- Swing arm and gear housing for a robot's left drive wheel.
- Datum: pivot axis at the arm's inboard face; x to the axle, z outboard.
- Motor on the pivot, inboard: can 24.4 × 31, boss 6.4, two M3 screws 17 apart.
- The chassis bearing, bore 27.4, lies at z -20.5 to -22.5.
- Axle at x 55.5, in a bush 12 × 8 long. Wheel: 70 across, z -1 to -19.
- Gears on 2 mm pins at x 13.5 and 32.7. They are 22, 32 and, on the axle, 37 across, and start at z 2.5, 2.15 and 2.15.
- A cover closes the case at z 9.6, with 2.2 screws at (22, ±20) and (79.5, 0).
- With the axle 5 above the pivot, a spring pulls rearward with 11 N at a point 39.5 above and 7 ahead of the pivot. A stop bears 28 above it with 20 N, and with 35 N when the wheel reverses at full torque. Full drop, 27 degrees on, must press a switch by 1.4: its plunger points forward at z 8.1, 32.2 above the pivot, and its free tip is 13.8 behind the pivot.
- Wheel load 18 N, torque 0.5 N m. Dusty; 60,000 a year.

Gear centres, motor, bush and inboard pivot must keep their places under load, so all sit in one moulding. PA6 with 30 % glass is stiff and takes pressed-in pins and a bush.

The arm is a tub with 1.8 walls and a 2 mm floor, 14.6 in radius at the pivot and 21.5 at the axle, which leaves about 1 round the largest gear. It parts at its rim.

A sleeve round the motor doubles as the inboard journal, 27.2 across, so the pivot needs no separate shaft there. A shoulder of 28.4 sets its place along the axis, and laps the bearing's bore by 0.5 a side. Draft widens the sleeve to 28.83 at the tub's floor, just within the nose, which has narrowed to 28.86 there. From a shoulder of 28.6 it would reach 29.03, and a ledge of 0.08 a side would catch in the mould. The axle's bush presses into an 8 mm boss that stands inside the wheel.

The spring's lever is 3 thick and tapers from 15 to 8 wide. Where it leaves the tub, spring and stop together bend it with up to 760 N mm, in reverse at full torque, on a section 13.4 wide, about 8.5 MPa. A pip on its rear edge presses the switch at full drop.

The part in build123d (millimetres):

```python
"""Left arm."""

import math
from build123d import *

DRAFT = 1
RIB_DRAFT = 0.6
ROOT_R = 0.6  # what round_roots takes unless told; the root of the axle's boss has half the floor instead
WALL = 2
PLAY = 0.2  # between moulded faces that slide
GRIP, PIN_GRIP = 0.04, 0.02  # interference of the bush's press fit, and of a gear pin's
PILOT = 1.7
BOSS = 4.6
MOTOR_STAGE, MIDDLE_STAGE, FINAL_STAGE = (0.5, 12, 42), (0.6, 12, 52), (0.8, 12, 45)
FIRST_X = MOTOR_STAGE[0] * sum(MOTOR_STAGE[1:]) / 2
SECOND_X = FIRST_X + MIDDLE_STAGE[0] * sum(MIDDLE_STAGE[1:]) / 2
ARM_L = SECOND_X + FINAL_STAGE[0] * sum(FINAL_STAGE[1:]) / 2
PIN_D = 2
THRUST_D, THRUST_H = 5, 0.35  # the pads on which gears run, so that the stubs of their gates stand free
WHEEL_R = 35
PIVOT_Z, ARM_Y, ARM_DROP = 30, 125, 27
ARM_RISE = math.degrees(math.asin((WHEEL_R - PIVOT_Z) / ARM_L))
NOSE_R = 14.6
TAIL_R = 21.5
ARM_RIM = 9.6
SLEEVE_D = 28.4  # at its shoulder; with its draft it must stay within the tub's nose at z = 0, or it catches in the mould
SLEEVE_L = 23
SLEEVE_JOURNAL = 27.2
AXLE_D = 8
BUSH_D = 12
BUSH_L = 8
ARM_EARS = [(22, 20), (22, -20), (ARM_L + 24, 0)]
WHEEL_MOTOR_D = 24.4
WHEEL_MOTOR_BOSS = 6.4
WHEEL_MOTOR_SCREWS = 8.5
WHEEL_MOTOR_THREAD = 3
HORN_FOOT, HORN_FOOT_D, HORN_EYE, HORN_EYE_D, HORN_T = (3.5, 7), 15, (7, 39.5), 8, 3  # the lever that the spring pulls: ahead of and above the pivot
WELL = (-38, 71.3, 104.5, 139.3)  # the wheel's opening: x from, x to, y from, y to; like PIVOT_Z, ARM_Y and HOUSING_Z in the robot's coordinates, X forward, Y left and Z up from the floor
HOUSING_Z = 59.3
SWITCH_T = 5.8


def polar(r, angle, centre=(0, 0)):
    return centre[0] + r * math.cos(math.radians(angle)), centre[1] + r * math.sin(math.radians(angle))


def disc(at, d):
    return Face(Wire.make_circle(d / 2, Plane((*at, 0))))


def discs(points, d):
    return [disc(at, d) for at in points]


def link(a, da, b, db=None):
    """Two circles and the tangents between them."""
    ra, rb = da / 2, (db or da) / 2
    way = math.degrees(math.atan2(b[1] - a[1], b[0] - a[0]))
    turn = math.degrees(math.acos((ra - rb) / math.dist(a, b)))
    a1, a2, b1, b2 = polar(ra, way + turn, a), polar(ra, way - turn, a), polar(rb, way + turn, b), polar(rb, way - turn, b)
    return Face(Wire([Edge.make_line(a2, b2), Edge.make_three_point_arc(b2, polar(rb, way, b), b1),
                      Edge.make_line(b1, a1), Edge.make_three_point_arc(a1, polar(ra, way + 180, a), a2)]))


def prism(face, z0, z1, draft=DRAFT, on=Plane.XY):
    """The face drawn from z0 to z1. It has its own size at z0 and narrows toward z1; a negative draft widens it."""
    solid = Solid.extrude(Pos(Z=z0) * face.faces()[0], (0, 0, z1 - z0))
    if draft:
        sides = [side for side in solid.faces() if abs(side.normal_at().Z) < 0.5]
        solid = solid.draft(sides, Plane((0, 0, z0), z_dir=(0, 0, z1 - z0)), draft)
    return on.location * solid


def pad(faces, z0, z1, draft=DRAFT, on=Plane.XY, mode=Mode.ADD):
    add([prism(face, z0, z1, draft, on) for face in (faces if isinstance(faces, list) else [faces])], mode=mode)


def pocket(faces, z0, z1, draft=DRAFT, on=Plane.XY):
    pad(faces, z0, z1, draft, on, Mode.SUBTRACT)


def bosses(points, d, tip, root, on=Plane.XY):
    pad(discs(points, d), tip, root, -DRAFT, on)


def holes(points, d, z0, z1, on=Plane.XY):
    pocket(discs(points, d), z0, z1, 0, on)


def pilots(points, d, mouth, floor, on=Plane.XY, straight=None, draft=DRAFT):
    """Holes with a lead-in at their mouth; a deep one has draft beyond its straight part."""
    way = math.copysign(1, floor - mouth)
    deep = [(d / 2, mouth + way * straight), (d / 2 - (abs(floor - mouth) - straight) * math.tan(math.radians(draft)), floor)] if straight else [(d / 2, floor)]
    section = [(0, mouth), (d / 2 + 0.3, mouth), (d / 2, mouth + way * 0.3), *deep, (0, floor)]
    add([on.location * Pos(*at) * turned(section) for at in points], mode=Mode.SUBTRACT)


def turned(section, arc=360, start=0):
    """The section (radius, height), turned about Z."""
    return Rot(Z=start) * Solid.revolve(Face(Wire.make_polygon([(r, 0, z) for r, z in section])), arc, Axis.Z)


def corners(solid, inside):
    """The solid's inside or outside corners: the edges at which two faces meet at more than 20 degrees."""
    sides = {}
    for face in solid.faces():
        for edge in face.edges():
            sides.setdefault(edge, []).append(face.normal_at(edge @ 0.5))
    return [edge for edge, normals in sides.items() if normals[0].get_angle(normals[-1]) > 20 and (normals[0].cross(normals[-1]).dot(edge % 0.5) < 0) == inside]


def lies_at(edge, z):
    return all(abs((edge @ t).Z - z) < 0.001 for t in (0, 0.5, 1))


def rounded(solid, radius, mouth):
    """The solid with its outside corners rounded, but for those at the height of its mouth. Cut from a piece, it leaves round inside corners."""
    return solid.solids()[0].fillet(radius, [edge for edge in corners(solid, False) if not lies_at(edge, mouth)])


def round_roots(piece, z, radius=ROOT_R, where=lambda at: True):
    """Rounds the inside corners that lie at that height."""
    fillet([edge for edge in corners(piece.part, True) if lies_at(edge, z) and where(edge @ 0.5)], radius)


AXLE_AT = (ARM_L, 0)
GEAR_PINS = [(FIRST_X, 0), (SECOND_X, 0)]


def arm_plan(inset=0):
    return link((0, 0), 2 * (NOSE_R - inset), AXLE_AT, 2 * (TAIL_R - inset))


def ear_plans(ears, toward, reach=3.2):
    """A lug round each screw, tied back to the wall in the direction of the line y = 0 between x = 0 and x = toward."""
    plans = []
    for x, y in ears:
        way = math.degrees(math.atan2(-y, min(max(x, 0), toward) - x))
        plans.append(link((x, y), BOSS, polar(reach, way, (x, y)), BOSS - 1))
    return plans


def motor_seat(boss, screws, thread, at=(0, 0)):
    holes([at], boss + 0.1, 0, WALL)
    holes([(at[0], at[1] + way * screws) for way in (1, -1)], thread + 0.3, 0, WALL)


def horn_back(height, drop):
    """How far ahead of the pivot the lever's rear edge lies at that height above it, with the arm dropped so far."""
    way = math.degrees(math.atan2(HORN_EYE[1] - HORN_FOOT[1], HORN_EYE[0] - HORN_FOOT[0]))
    normal = way + math.degrees(math.acos((HORN_FOOT_D - HORN_EYE_D) / 2 / math.dist(HORN_FOOT, HORN_EYE)))
    (nx, ny), (tx, ty) = polar(1, normal), polar(1, normal + drop)
    return (HORN_FOOT[0] * nx + HORN_FOOT[1] * ny + HORN_FOOT_D / 2 - height * ty) / tx


PIP_D, PIP_HIGH = 3, HOUSING_Z + SWITCH_T / 2 - PIVOT_Z
PIP_AHEAD = horn_back(PIP_HIGH, ARM_DROP) + 0.5  # where the pip that presses the lift switch lies when the arm has dropped

upright = Rot(Z=-ARM_RISE)
foot, eye = [(-x, y) for x, y in (HORN_FOOT, HORN_EYE)]
with BuildPart() as arm:
    pad([arm_plan(), *ear_plans(ARM_EARS, ARM_L)], ARM_RIM, 0)
    pad(upright * link(foot, HORN_FOOT_D, eye, HORN_EYE_D), ARM_RIM - HORN_T, ARM_RIM, 0)
    pad(Rot(Z=ARM_DROP) * upright * disc((-PIP_AHEAD, PIP_HIGH), PIP_D), ARM_RIM - HORN_T, ARM_RIM, 0)
    pocket(upright * disc(eye, 3), ARM_RIM - HORN_T, ARM_RIM, 0)
    add(rounded(prism(arm_plan(1.8), ARM_RIM, WALL), WALL / 2, ARM_RIM), mode=Mode.SUBTRACT)
    shoulder = WELL[2] + PLAY - ARM_Y
    pad(disc((0, 0), SLEEVE_D), shoulder, 0, -RIB_DRAFT)  # the motor's sleeve is the inboard trunnion
    pad(disc((0, 0), SLEEVE_JOURNAL), shoulder, -SLEEVE_L, RIB_DRAFT)
    add(rounded(prism(disc((0, 0), WHEEL_MOTOR_D + PLAY), 0, -SLEEVE_L, -RIB_DRAFT), WALL / 2, -SLEEVE_L), mode=Mode.SUBTRACT)
    motor_seat(WHEEL_MOTOR_BOSS, WHEEL_MOTOR_SCREWS, WHEEL_MOTOR_THREAD)
    bosses([AXLE_AT], BUSH_D + 4, -BUSH_L, 0)
    round_roots(arm, 0, WALL / 2, lambda at: at.X > NOSE_R + 1)
    pilots([AXLE_AT], BUSH_D - GRIP, -BUSH_L, 0)
    holes([AXLE_AT], AXLE_D + 0.4, 0, WALL)
    pad(disc(GEAR_PINS[0], THRUST_D), WALL, WALL + THRUST_H, 0)
    holes(GEAR_PINS, PIN_D - PIN_GRIP, WALL + THRUST_H, 0.7)
    pilots(ARM_EARS, PILOT, ARM_RIM, 1.5)

result = arm.part
```
